- Carries one motor of a quadcopter at each corner. Left and right corners are mirror images, and crews want a single spare.
- Datum: motor axis, x outward along the arm, mm.
- Motor: four M3 screws from below on a 19 mm circle, or 16 mm for another type; the screw in the shaft's lower end, 5.7 mm across its head, must be reachable from below.
- Root: held between two plates from x = -140 inward. M3 bolts at (-146, 0), (-162, 0) and (-154.4, 6.2); 2 mm pins at (-154, -2) and (-168, -2). It ends at the craft's centre line, 35 degrees off square, against the opposite arm.
- A strut bolts on at (-32, -9.3) with M3.
- A wire duct 9.4 mm wide lies on top, from x = -46 to -112.
- Loads: 29 N upward at the motor, 50 N sideways in a bad landing.
- No carbon sheet is available.
- 8,000 a year.

Bending at the plates' edge sets the section. With 11 x 6 mm, 29 N at 140 mm gives 62 MPa; phenolic laminate breaks at about 100 MPa. The 11 mm also carries the duct. The arm is flexible, about 17 mm at the tip at full thrust, and that needs a flight test.

Routed flat, with the same 0.3 mm lead-ins on both faces, the arm can be turned over to serve the mirrored corner. That settles the single spare.

The motor holes are slots that run from the 16 to the 19 mm circle. The pad round them ends in a point 27 mm beyond the axis, so it meets a low obstacle in line with the arm before the motor does. Nose first, pad and motor both reach 17 mm and touch together, and anything tall meets the propeller before either. A lug takes the strut's bolt beside the arm, which leaves the full 11 mm for bending. The root widens on one side round the third bolt. Pin holes are 2.05 mm, a sliding fit.

CAD program (CadQuery, mm):

```python
"""Arm. One arm serves all four corners: turned over, it is its own mirror image."""

import math
import cadquery as cq

MOTOR_X, MOTOR_Y = 139.5, 119  # 367 mm from motor to motor across the diagonal
ARM_ANGLE = 35
ARM_T = 6
M3_HOLE = 3.2
LEAD_IN, DRILLED_MAX = 0.3, 5  # the chamfer at a mouth; a plate's holes under this size are drilled
DOWEL_SLIP = 2.05
MID_POST = (9.5, 35.5)
ARM_W = 11
ARM_PAD = [(27.5, 0, 1), (20, 7, 20), (7.5, 12.2, 3.5), (0, 9, 4), (-7.5, 12.2, 3.5), (-18, ARM_W / 2, 10)]
ARM_LUG = [(-39, -ARM_W / 2, 5), (-34.5, -13.3, 3.5), (-29, -13.3, 3.5), (-24.5, -ARM_W / 2, 3)]
ARM_WINDOW = [(22.5, 0, 1.3), (12, 6, 1.3), (12, -6, 1.3)]
ARM_ROOT_W, ARM_ROOT_FLARE = 11, (-143, -150)  # the root widens round the third bolt, at MID_POST
ARM_GAP = 0.2  # between the roots of a left and a right arm
ARM_BOLTS = (-162, -146)
ARM_DOWELS = ((-168, -2), (-154, -2))  # they place and clock the arm before a bolt is in
BRACE_BOLT = (-32, -9.3)
MOTOR_PCD, MOTOR_PCD_SMALL, SHAFT_CLEAR_D = 19, 16, 8  # the arm takes both standard motor patterns


def outline(corners):
    """A closed outline from corners (x, y, radius): straight edges, each corner rounded to its radius."""
    points, arcs = [cq.Vector(x, y) for x, y, _ in corners], []
    for k, (corner, (_, _, radius)) in enumerate(zip(points, corners)):
        back, on = (points[k - 1] - corner).normalized(), (points[(k + 1) % len(points)] - corner).normalized()
        half = back.getAngle(on) / 2
        reach = radius / math.tan(half)
        middle = corner + (back + on).normalized() * (radius / math.sin(half) - radius)
        arcs.append((corner + back * reach, middle, corner + on * reach))
    path = cq.Workplane("XY").moveTo(arcs[-1][2].x, arcs[-1][2].y)
    for start, middle, end in arcs:
        path = path.lineTo(start.x, start.y).threePointArc((middle.x, middle.y), (end.x, end.y))
    return path.close()


def mouths(plate):
    """The edges of a plate's drilled holes."""
    return plate.edges("%CIRCLE").filter(lambda edge: edge.IsClosed() and edge.radius() < DRILLED_MAX / 2)


lean = math.radians(ARM_ANGLE)
root = lambda across: (ARM_GAP / 2 - MOTOR_X + across * math.sin(lean)) / math.cos(lean)
post_x, post_y = MID_POST[0] - MOTOR_X, MID_POST[1] - MOTOR_Y
post = (post_x * math.cos(lean) + post_y * math.sin(lean), post_y * math.cos(lean) - post_x * math.sin(lean))
pad = [(x, -y, r) for x, y, r in reversed(ARM_PAD[1:])] + ARM_PAD
foot = [(ARM_ROOT_FLARE[0], ARM_W / 2, 8), (ARM_ROOT_FLARE[1], ARM_ROOT_W, 4), (root(ARM_ROOT_W), ARM_ROOT_W, 2), (root(-ARM_W / 2), -ARM_W / 2, 1.5)]

arm = (
    outline(pad + foot + ARM_LUG)
    .extrude(ARM_T)
    .cut(outline(ARM_WINDOW).extrude(ARM_T))
    .faces(">Z")
    .workplane(origin=(0, 0, 0))
    .hole(SHAFT_CLEAR_D)
    .polarArray((MOTOR_PCD + MOTOR_PCD_SMALL) / 4, 45, 360, 4)
    .slot2D((MOTOR_PCD - MOTOR_PCD_SMALL) / 2 + M3_HOLE, M3_HOLE)
    .cutThruAll()
    .pushPoints([(along, 0) for along in ARM_BOLTS] + [post, BRACE_BOLT])
    .hole(M3_HOLE)
    .pushPoints(ARM_DOWELS)
    .hole(DOWEL_SLIP)
)
arm = mouths(arm).chamfer(LEAD_IN)

result = arm
```
